A flowmeter of 160 g has to be fixed to the flat back of a spraying drone's blow-moulded HDPE tank, whose wall is 2.5 mm thick and must not be pierced. The meter has a thin mounting strip, 12 by 76 mm and 2.5 mm thick, with two 3.8 mm holes 64 mm apart; it is held by 3.5 × 9.5 mm thread-forming screws, and a dealer must be able to replace it. Its back should stand 10 mm off the tank. Hoses tug at it in flight, and spray liquid runs over everything. One per craft, 30,000 a year.

No screw may enter the tank, so something must be welded to it that can take the screws instead. HDPE welds soundly only to itself, which fixes the material; moulding gives the bosses at no extra work.

The plate is 40 by 80 mm and 3 mm thick, with corners of 5 mm. That spreads the hoses' tug over 3,200 mm² of thin tank wall. Two 9 mm bosses, 64 mm apart, rise to the 10 mm at which the meter sits.

Past the meter's 2.5 mm strip, 7 mm of screw remain. The holes are 2.9 mm wide at the mouth and 8 mm deep, so the screw doesn't reach the bottom, and 2 mm of plastic stay between hole and tank. HDPE is soft, so I use the screw's whole length for its thread. The plate's edges slope by 2 degrees to leave the mould.

CAD program (build123d, mm):

```python
"""Flowmeter pad."""

import math
from build123d import *

DRAFT = 1
CUT = Mode.SUBTRACT
PILOT = {2.2: 1.8, 2.9: 2.3, 3.5: 2.8, 4.2: 3.3}  # holes for thread-forming screws


def sin(a):
    return math.sin(math.radians(a))


def cos(a):
    return math.cos(math.radians(a))


def outline(points, r=0):
    """A closed sketch through the points, its corners rounded by r."""
    points = list(points)
    if sum(a[0] * b[1] - a[1] * b[0] for a, b in zip(points, points[1:] + points[:1])) < 0:
        points.reverse()
    face = Face(Wire.make_polygon(points))
    return face.fillet_2d(r, face.vertices()) if r else face


def rect(x0, x1, y0, y1, r=0):
    return outline([(x0, y0), (x1, y0), (x1, y1), (x0, y1)], r)


def oblong(w, h, r=0, x=0, y=0):
    return rect(x - w / 2, x + w / 2, y - h / 2, y + h / 2, r)


def disc(d, x=0, y=0):
    return Face(Wire.make_circle(d / 2, Plane((x, y, 0), x_dir=(cos(37), sin(37), 0), z_dir=(0, 0, 1))))


def prism(sketch, a, b, axis="Z", draft=DRAFT):
    """The sketch, in (x, y), (x, z) or (y, z), drawn along the axis from a to b; it narrows toward b by the draft."""
    plane, sign = {"X": (Plane.YZ, 1), "Y": (Plane.XZ, -1), "Z": (Plane.XY, 1)}[axis]
    sketch = sketch if sketch.normal_at().Z > 0 else -sketch
    solid = Solid.extrude(sketch, (0, 0, abs(b - a)))
    if draft:
        solid = solid.draft([f for f in solid.faces() if abs(f.normal_at().Z) < 0.1], Plane.XY, draft)
    solid = solid.mirror(Plane.XY) if (b - a) * sign < 0 else solid
    return solid.moved(plane.location * Pos(0, 0, a * sign))


def pad(sketches, a, b, axis="Z", draft=DRAFT, mode=Mode.ADD):
    add([prism(s, a, b, axis, draft) for s in (sketches if isinstance(sketches, list) else [sketches])], mode=mode)


def pocket(sketches, a, b, axis="Z", draft=DRAFT):
    pad(sketches, a, b, axis, draft, CUT)


METER_SCREWS = ((0, 32), (0, -32))

with BuildPart() as plate:
    pad(oblong(40, 80, 5), 0, 3, draft=2)
    pad([disc(9, *p) for p in METER_SCREWS], 3, 10)
    pocket([disc(PILOT[3.5] + 0.1, *p) for p in METER_SCREWS], 10, 2, draft=0.6)

result = plate.part
```
